Two upright posts at the back of a medical cart's welded frame join its floor plate to the deck that carries a robot arm. We need 240 a year.

Datum: centre of the post's foot; x right, y to the rear, z up.
- Welded to the floor plate at z = 0 and under the deck at z = 557.
- Tray rails, 8 x 20 mm flat bars, are welded across the front face at y = −20, with their tops at z = 109, 259 and 409.
- Tray flanges lie on the right face at x = 20, each held by an M5 screw at y = 0, z = 92, 242 and 392. Only the right-hand post takes them.
- Cover brackets lie on the rear face at y = 20, held by M5 studs at x = 0, z = 159 and 449.
- Load: 1,000 N along the post, and 260 N sideways at the deck. The sideways load comes from the arm's base drive, whose peak of 217 N m twists the deck on four posts, each 207 mm from the frame's middle.
- Indoors, under covers.

Three faces are fixed at 20 mm from the axis, so a 40 mm square tube fits them all as bought. An open angle would need added plates for the third face.

I take S235, which welds easily to the plates and rails. The load hardly matters: 1,000 N on 535 mm² is 1.9 MPa, and 260 N with both ends fixed adds about 16 MPa at the worst corner, where S235 yields at 235 MPa. The threads decide the wall. At 4 mm, an M5 gets five turns straight in the tube, without nuts that nobody could reach once the ends are closed.

The tube is sawn square to 557 mm, then drilled and tapped on two faces: three holes on the right and two at the rear. I drill both posts alike. The left one's tray threads stay empty, and the welder can't mix them up. The outer corners keep the tube's 8 mm radius. Powder coat follows welding, with the threads masked.

CAD program (CadQuery, mm):

```python
"""Rear post."""

import cadquery as cq

CASTOR_H = 148
CHASSIS_T = 15
CHASSIS_Z = CASTOR_H + CHASSIS_T
POST = 40
POST_WALL = 4
SOLE_T = 8
DECK_T = 12
DECK_Z = 740
TRAY_Z = (280, 430, 580)
TRAY_SCREW = 17
MOUNT_Z = (330, 620)


def tapped(plane, origin, points, m, depth):
    """Threads are plain, at the major diameter."""
    return cq.Workplane(plane, origin=origin).pushPoints(points).circle(m / 2).extrude(depth)


SOLE_Z = CHASSIS_Z + SOLE_T
POST_LENGTH = DECK_Z - DECK_T - SOLE_Z


def tray_threads():
    points = [(0, z - TRAY_SCREW - SOLE_Z) for z in TRAY_Z]
    return tapped("YZ", (POST / 2, 0, 0), points, 5, -POST_WALL - 0.3)


def mount_threads():
    points = [(0, z - SOLE_Z) for z in MOUNT_Z]
    return tapped("XZ", (0, POST / 2, 0), points, 5, POST_WALL + 0.3)


w = POST
h = POST
wall = POST_WALL
r = 2 * POST_WALL

bore = (
    cq.Workplane("XY")
    .rect(w - 2 * wall, h - 2 * wall)
    .extrude(POST_LENGTH)
    .edges("|Z")
    .fillet(r - wall)
)

result = (
    cq.Workplane("XY")
    .rect(w, h)
    .extrude(POST_LENGTH)
    .edges("|Z")
    .fillet(r)
    .cut(bore)
    .cut(tray_threads())
    .cut(mount_threads())
)
```
